On the nose of a floor scrubber a blue lamp shows that it runs by itself. Design the housing that frames it, 200 a year. Datum: the flat back of a notch in the plastic body, at the lamp's centre. The notch is 188 mm wide and reaches 59 above the centre. It is open below, where the next cover begins 42 under the centre. Two M6 screws enter its back at 72 mm on each side, through metal sleeves 8 mm across and 3.2 long. The machine's nose passes 42 mm ahead of the datum, bowed to an 800 mm radius, and the housing should end flush with it. It holds a round-ended lens, 100 × 56 × 3 mm, whose back lies 37 mm ahead, and a circuit board 110 × 50, whose front lies 19.6 mm ahead, on two 2.9 mm self-tapping screws at ±49. A cable leaves at the back, downward. Expect knocks and wet cloths.

Lens seat, board posts and screw wells all have to sit in one thin shell with a curved front. Sheet forming can't make the posts, so I accept a mould even at 200 a year: ABS, 2.5 mm walls, 1.5° of draft, open at the back.

The shell is 180 × 93 mm, which leaves 4 mm round its sides and top for the body's scatter. Its front follows the nose's bow. The lens drops into a pocket 0.6 mm larger than itself, and rests on a ledge of 5 to 6 mm round an 88 × 46 opening, wide enough to bond it.

Two slightly tapered posts, with 2.2 mm pilot holes, carry the board 17 mm behind the lens, so the light spreads. The screws sit at the bottom of deep wells. The floor there is 3.2 mm thick, the sleeve's length, so the screw clamps metal and not ABS. A notch in the lower wall lets the cable out.

The part in CadQuery (millimetres):

```python
"""Lamp bezel. The brief's datum lies at (0, -548, 538); ahead is -y, and z points up."""

import cadquery as cq

MOULDED = 2.5
SIDES = (-1, 1)  # right, left
NOSE = -590
NOSE_R = 800
DRAFT = 1.5
LAMP_HALF, LAMP_TOP, LAMP_BACK, LAMP_Z, LAMP_SCREW_X = 90, 593, -548, 538, 72
LENS_W, LENS_H, LENS_Y = 100, 56, -585
LAMP_BOARD_Y = -566
LAMP_BOARD_HOLES = (-49, 49)
CHIN_Z = 500
SLEEVE_D = 8
SLEEVE_L = 3.2
BOARD_T = 1.6
FORE = (0, -1, 0)


def facing(y):
    """A workplane across the lamp's axis, with z pointing ahead."""
    return cq.Workplane("XZ", origin=(0, y, LAMP_Z))


ON_NOTCH = [(s * LAMP_SCREW_X, 0) for s in SIDES]


def wells(depth, height):
    """Drafted wells that sink screw heads in a moulding, or the walls round them."""
    start = LAMP_BACK - (0 if depth else SLEEVE_L)
    return [
        cq.Solid.makeCone(
            6 + depth,
            6 + depth + height / 40,
            height,
            cq.Vector(s * LAMP_SCREW_X, start, LAMP_Z),
            cq.Vector(*FORE),
        )
        for s in SIDES
    ]


def bezel_form(depth=0):
    section = (
        cq.Sketch()
        .rect(2 * (LAMP_HALF - depth), LAMP_TOP - CHIN_Z - 2 * depth)
        .vertices()
        .fillet(6 - depth)
    )
    nose = (
        cq.Workplane("XY", origin=(0, NOSE + NOSE_R, 0))
        .circle(NOSE_R - depth)
        .extrude(700)
    )
    # seat of the lens
    lens_seat = (
        facing(LENS_Y + depth)
        .slot2D(LENS_W + 0.6 + 2 * depth, LENS_H + 0.6 + 2 * depth)
        .extrude(10, taper=-DRAFT)
    )
    form = (
        cq.Workplane("XZ", origin=(0, LAMP_BACK, (CHIN_Z + LAMP_TOP) / 2))
        .placeSketch(section)
        .extrude(50, taper=DRAFT)
        .intersect(nose)
        .cut(lens_seat)
    )
    for well in wells(depth, 50):
        form = form.cut(well)
    return form


bezel = bezel_form().cut(bezel_form(MOULDED))
bezel = bezel.cut(facing(LENS_Y).slot2D(LENS_W - 12, LENS_H - 10).extrude(-MOULDED))

board_back = LAMP_BOARD_Y - BOARD_T
for x in LAMP_BOARD_HOLES:
    post = cq.Solid.makeCone(
        3,
        3.3,
        board_back - LENS_Y - 1,
        cq.Vector(x, board_back, LAMP_Z),
        cq.Vector(*FORE),
    )
    bezel = bezel.union(cq.Workplane(obj=post))
bezel = bezel.cut(
    facing(board_back).pushPoints([(x, 0) for x in LAMP_BOARD_HOLES]).circle(1.1).extrude(12)
)
bezel = bezel.cut(
    facing(LAMP_BACK).pushPoints(ON_NOTCH).circle(SLEEVE_D / 2 + 0.1).extrude(5)
)

# cable way
bezel = bezel.cut(
    cq.Workplane("XY", origin=(0, 0, CHIN_Z - 1))
    .polyline([(8, LAMP_BACK), (6, LAMP_BACK - 13), (-6, LAMP_BACK - 13), (-8, LAMP_BACK)])
    .close()
    .extrude(6)
)

result = bezel
```
